A low infrared sensor watches the floor just ahead of a robot. This part holds it and sets its aim, which must not drift with driving shocks.

- It mounts on an aluminium cross member, 20 mm deep and 100 mm long between two uprights. The member's rear face has a lengthwise slot for M5 nuts; the member's top edge is 10 mm above the slot's line.
- Datum: middle of that slot's line, on the rear face.
- The sensor measures 34 x 8 x 20 mm and weighs 6 g. The centre of its back is 30 mm above and 11 mm in front of the datum.
- It looks forward over the member, 30 degrees below the direction square to the member's face.
- Its back has two M3 threads, 26 mm apart.
- Dry place inside the body. 2,000 a year.

A single bend can set the aim, so the angle depends on the press brake and not on the assembler. The plate lies flat against the member's rear face. Just above the member's top edge it folds forward by 30 degrees, and the upper leg is the sensor's seat.

The sensor weighs 6 g, so strength is no question. I use 2.5 mm steel DC01, 56 mm wide, because it keeps its angle when somebody pulls on the cable. It is laser cut, folded with an inside radius of 2.5 mm and zinc plated.

Two 5.5 mm holes, 40 mm apart, take screws into slot nuts. Set that wide, they keep the plate square to the member. Two 3.4 mm holes, 26 mm apart, take the sensor's M3 screws from behind.

The part in build123d (millimetres):

```python
"""Sensor plate, behind the cross member; its bend aims the sensor at the floor.

x runs along the member, y up its face and z forward; the brief's datum lies at (0, -40, -33).
"""

from build123d import *

SIDES = (1, -1)  # left, right
FAR = 300  # past the robot's sides, for through cuts


def pair(*spots):
    """Each spot, and its mirror image on the right."""
    return [(side * x, *rest) for x, *rest in spots for side in SIDES]


SHEET = 2.5
CLEAR = {3: 3.4, 4: 4.5, 5: 5.5, 6: 6.6}  # ISO 273, medium
SENSOR_S = -23
SENSOR, SENSOR_HOLES, SENSOR_SET_BACK, SENSOR_DIP = (34, 8, 20), 26, 5.6, 30  # the member's face leans back by 10 degrees, so a dip of 30 looks 20 below level
SENSOR_SEAT = Pos(0, SENSOR_S) * Rot(SENSOR_DIP, 0, 0) * Pos(0, 0, -SENSOR_SET_BACK - SENSOR[2])
PROFILE = 20
FRAME_FRONT = -13
CROSS_S = (-50, 130, 485)
CROSS_BOLTS = [[s + k * PROFILE / 2 for k in (-1, 1)] for s in CROSS_S]
SENSOR_NUTS = pair((20, CROSS_BOLTS[0][1]))


def rounded(*corners):
    """A polygon of corners (u, v) or (u, v, radius)."""
    with BuildSketch() as sketch:
        with BuildLine():
            Polyline([c[:2] for c in corners], close=True)
        make_face()
        for u, v, radius in [c for c in corners if len(c) == 3]:
            fillet(sketch.vertices().sort_by_distance((u, v, 0))[0], radius)
    return sketch.face()


def across(profile, half=FAR):
    """A side view (y, z), drawn across the robot."""
    return Solid.extrude(Plane.YZ.offset(-half) * profile, (2 * half, 0, 0))


def side_view(place):
    return place.position.Y, place.position.Z


def crossing(a, angle_a, b, angle_b):
    """Where two lines of a side view meet, each given by a point and its angle."""
    u, v = Vector(1, 0).rotate(Axis.Z, angle_a), Vector(1, 0).rotate(Axis.Z, angle_b)
    return tuple(Vector(a) + u * ((Vector(b) - Vector(a)).cross(v).Z / u.cross(v).Z))[:2]


def holes(*patterns):
    """A sketch of holes; each pattern is (spots, diameter)."""
    with BuildSketch() as sketch:
        for spots, d in patterns:
            with Locations(spots):
                Circle(d / 2)
    return sketch.sketch


def folded(t, *line):
    """The section of a strip folded along a line of corners; the metal lies to the left of that line."""
    points = [Vector(p) for p in line]
    lefts = [(b - a).normalized().rotate(Axis.Z, 90) for a, b in zip(points, points[1:])]
    near, far = [], []
    for p, before, after in zip(points, lefts[:1] + lefts, lefts + lefts[-1:]):
        q, turn = p + (before + after) * (t / (1 + before.dot(after))), before.cross(after).Z
        radii = [] if before == after else [2 * t, t] if turn > 0 else [t, 2 * t]
        near.append((p.X, p.Y, *radii[:1]))
        far.append((q.X, q.Y, *radii[1:]))
    return rounded(*near, *far[::-1])


(x, s), back, seat = SENSOR_NUTS[0], FRAME_FRONT - PROFILE - SHEET, SENSOR_SEAT * Pos(0, 0, -SHEET)
knee = crossing((s, back), 0, side_view(seat), SENSOR_DIP)
with BuildPart() as plate:
    add(across(folded(SHEET, (s - 9, back), knee, side_view(seat * Pos(0, 6))), x + 8))
    extrude(holes((SENSOR_NUTS, CLEAR[5])), back, mode=Mode.SUBTRACT)
    extrude(seat * holes((pair((SENSOR_HOLES / 2, 0)), CLEAR[3])), SHEET, mode=Mode.SUBTRACT)

result = plate.part
```
